The sheet-metal door of a small outdoor cabinet is locked by one M5 screw, driven up through the cabinet's floor. We need the fixed part inside that takes this screw, stops the closing door and carries the spring that throws the door open. It stands on the 2 mm floor. 300 a year.

Datum: the screw's axis at the floor's upper face. A tab on the door slides in 6 mm above the floor, and the screw's tip enters its hole. When the door is shut, the tab's nose is 12 mm behind the axis and must meet a stop there. In front, a foam seal begins 16 mm from the axis.

The spring is a leaf, held by two M5 screws from the front, 87 and 105 mm toward the hinge and 23 mm up. It pushes with 25 N.

Screw and stop need faces at right angles, which a stock steel angle has already. I saw 125 mm of 30 × 30 × 5 mm angle in S235 and drill and tap it in a jig.

Only the angle's root is in the way. Its radius is about 5 mm, and 1 mm above the flat leg, where the tab's lower edge comes in, it still stands 2 mm out from the upright leg. The tab would stop 2 mm early, and the M5 screw would miss its 6 mm hole. So I first mill the root square, flush with both legs, over 25 mm from the lock screw's end. That covers the 20 mm wide tab with 5 mm to spare.

The flat leg is welded to the floor, toward the door. At 5 mm thick it passes under the tab with 1 mm to spare and gives the lock screw 5 mm of thread, where the 2 mm floor would give hardly any. It ends 13 mm in front of the screw, 3 mm short of the foam.

The upright leg's front face is 12 mm behind the screw, so it stops the tab just as the holes line up. Being 30 mm high, it also takes the spring's two M5 threads, 23 mm up.

The angle runs 115 mm toward the hinge, 10 mm past the last spring screw, and 10 mm the other way past the lock screw.

CAD program (build123d, mm):

```python
"""Door keeper. An angle along x, tapped M5: its flat leg takes the door screw, its upright leg stops the door's tab and carries the spring.

x = 0 is the door screw's axis, and x runs toward the hinge. y = 0 is the upright leg's back, 17 mm behind that axis, and y runs toward the door.
z = 0 is the floor's upper face. The root is drawn square all along.
"""

from build123d import *

UP, DOWN, RIGHT, LEFT, BACK, FRONT = (0, 0, 1), (0, 0, -1), (1, 0, 0), (-1, 0, 0), (0, 1, 0), (0, -1, 0)
LATCH_NOSE = 12
KEEPER, KEEPER_T, KEEPER_XS = 30, 5, (-10, 115)
LEAF_Z = 23
LEAF_SCREW_XS = (87, 105)


def at(x=0, y=0, z=0, way=UP):
    """A place whose z axis points along way."""
    turns = {UP: (0, 0, 0), DOWN: (180, 0, 0), RIGHT: (0, 90, 0), LEFT: (0, -90, 0), BACK: (-90, 0, 0), FRONT: (90, 0, 0)}
    return Location((x, y, z), turns[way])


with BuildPart() as p:
    with BuildSketch(Plane.YZ.offset(KEEPER_XS[0])):
        Rectangle(KEEPER, KEEPER_T, align=Align.MIN)
        Rectangle(KEEPER_T, KEEPER, align=Align.MIN)
    extrude(amount=KEEPER_XS[1] - KEEPER_XS[0])
    with Locations(at(0, KEEPER_T + LATCH_NOSE), *[at(x, 0, LEAF_Z, BACK) for x in LEAF_SCREW_XS]):
        Hole(2.5)

result = p.part
```
